In a walking toy dog one lever, 100,000 a year, turns the crank's motion into a nod and a wag, swinging 18 degrees each way. Measured from its pivot at mid-swing, and outward (x) from the dog's middle plane, it turns on a greased 7.5 mm ABS post from a pad at x 13.25 to a shoulder at x 19.75, then on a 5 mm spigot to x 24.75. A 1 mm steel link with a 5.25 mm eye drives it 16 mm straight forward, at x 24.7 to 25.7; a 3 mm steel pin for the neck sits 7.5 mm away, 45 degrees below straight back, and runs inward from x 22; a 2.5 mm bar to the tail hangs on a 3 mm rivet 26.5 mm away, 70 degrees below straight back, at x 18.8 to 21.3. At mid-swing the drive slips at 30 N on the link, and the neck loads its pin with up to 7 N.

Three takeoffs in different planes call for a flat plate with bosses on it. I mould it in acetal, which runs on a greased plastic post without a bush.

The plate is 3 mm thick and 9 mm wide, and lies between the bar and the link. It bends round through the neck pin's place, so one strip joins all the points. If the tail jams at mid-swing, the link's 30 N at 16 mm makes 480 N mm. Even with all of that on one 9 by 3 mm section the stress is 480/40.5 = 12 MPa, which is low for acetal.

The neck pin pulls well inboard of the plate and would tilt it. An 8 mm hub therefore runs inward along the post, and the pin sits in a blind hole 8.5 mm deep and 0.05 mm tight. At the front a 5 mm journal stands 1.45 mm proud, a little more than the link's thickness, so that the retaining screw can't pinch it.

CAD program (CadQuery, mm):

```python
"""Rocker. Its front arm takes the short link, its rear arm the diagonal bar, and its pin nods the neck. The pin is trapped between its blind hole and the gearbox's far wall.
The origin is on the pivot's axis, at the plate's inner face, 21.5 from the dog's middle plane; Z points outward, X back and Y up."""

import math
import cadquery as cq

HIP_Z = 70
WALL, DRAFT, PLAY = 1.6, 1, 0.25
PILOT_D = 1.85
SCREW_LONG = 8
JOURNAL_D = 5


def polar(origin, length, angle):
    return origin[0] + length * math.cos(math.radians(angle)), origin[1] + length * math.sin(math.radians(angle))


def bearing(a, b):
    return math.degrees(math.atan2(b[1] - a[1], b[0] - a[0]))


def knee(a, from_a, b, from_b, hand):
    """The joint between two links that start at a and b."""
    span = math.dist(a, b)
    return polar(a, from_a, bearing(a, b) + hand * math.degrees(math.acos((from_a**2 + span**2 - from_b**2) / (2 * from_a * span))))


GUIDE = (0, HIP_Z)
CRANK_RISE = 24
CRANK = polar(GUIDE, CRANK_RISE, 90)
CRANK_X = 21.5
CRANK_THICK = 3
EYE_R = 4.5
ROCKER, NECK_PIVOT = (17, 114), (4, 127)
ROCKER_FRONT, ROCKER_REAR, ROCKER_REAR_ANGLE, ROCKER_NOD = 16, 26.5, 110, 7.5
ROCKER_HUB = 8
ROCKER_STEP = 1.5
ROCKER_JOURNAL_D = 7.5
SHORT_LINK = 20
SHORT_LINK_THICK = 1
SHORT_LINK_X = CRANK_X + CRANK_THICK + 0.2
RIVET_D = 3
PIN_D = 3
NOD_PIN_END = 22
ROCKER_MID = knee(ROCKER, ROCKER_FRONT, CRANK, SHORT_LINK, -1)
NOD_ANGLE = bearing(NECK_PIVOT, ROCKER) - bearing(ROCKER_MID, ROCKER)


def boss(at, d, z0, z1, draft=DRAFT / 2):
    """A round boss or cored hole, d across at z0 and drafted toward z1."""
    foot, way, high = cq.Vector(*at, z0), cq.Vector(0, 0, math.copysign(1, z1 - z0)), abs(z1 - z0)
    if not draft:
        return cq.Solid.makeCylinder(d / 2, high, foot, way)
    return cq.Solid.makeCone(d / 2, d / 2 - high * math.tan(math.radians(draft)), high, foot, way)


def seat(at, d, z0, z1):
    """A pin, or a short seat, which has no draft."""
    return boss(at, d, z0, z1, 0)


def bore(at, d, z0, z1):
    """A hole that is d across at z0, and widens toward its mouth at z1."""
    return boss(at, d, z0, z1, -DRAFT / 2)


def pilot(at, mouth, floor):
    """The hole in which a screw forms its thread."""
    return boss(at, PILOT_D + 0.05, mouth, floor)


def lead_in(at, d, z, way, size=0.3):
    """The chamfer at the mouth z of a hole that runs on toward `way`."""
    return boss(at, d + 2 * size, z, z + way * (size + 0.01), 45)


def bar(points, width, thick):
    """A flat link of even width through some points."""
    link = cq.Workplane("XY")
    for a, b in zip(points, points[1:]):
        part = (
            cq.Workplane("XY")
            .center((a[0] + b[0]) / 2, (a[1] + b[1]) / 2)
            .slot2D(math.dist(a, b) + width, width, bearing(a, b))
            .extrude(thick)
        )
        link = link.union(part) if link.solids().size() else part
    return link


front, rear, nod = (-ROCKER_FRONT, 0), polar((0, 0), ROCKER_REAR, ROCKER_REAR_ANGLE - 180), polar((0, 0), ROCKER_NOD, NOD_ANGLE)
pin_end = SHORT_LINK_X + SHORT_LINK_THICK + PLAY - CRANK_X
tip = pin_end - SCREW_LONG - 0.5
rocker = (
    cq.Workplane("XY")
    .circle(EYE_R + 1.5)
    .extrude(CRANK_THICK)
    .union(bar([front, (0, 0), nod, rear], 2 * EYE_R, CRANK_THICK))
    .union(boss((0, 0), ROCKER_JOURNAL_D + 2 * WALL, 0, -ROCKER_HUB))
    .union(boss(nod, PIN_D + 2 * WALL, 0, -ROCKER_HUB))
    .union(seat(front, JOURNAL_D, CRANK_THICK, pin_end))
    .union(boss(front, JOURNAL_D, 0, tip))
    .cut(seat((0, 0), JOURNAL_D + PLAY, -ROCKER_STEP, CRANK_THICK))
    .cut(bore((0, 0), ROCKER_JOURNAL_D + 0.15, -ROCKER_STEP, -ROCKER_HUB))
    .cut(pilot(front, tip, CRANK_THICK / 2))
    .cut(pilot(front, pin_end, CRANK_THICK / 2))
    .cut(seat(rear, RIVET_D, 0, CRANK_THICK))
    .cut(seat(nod, PIN_D - 0.05, NOD_PIN_END - CRANK_X, -ROCKER_HUB))
    .cut(lead_in(nod, PIN_D - 0.05, -ROCKER_HUB, 1))
)

result = rocker
```
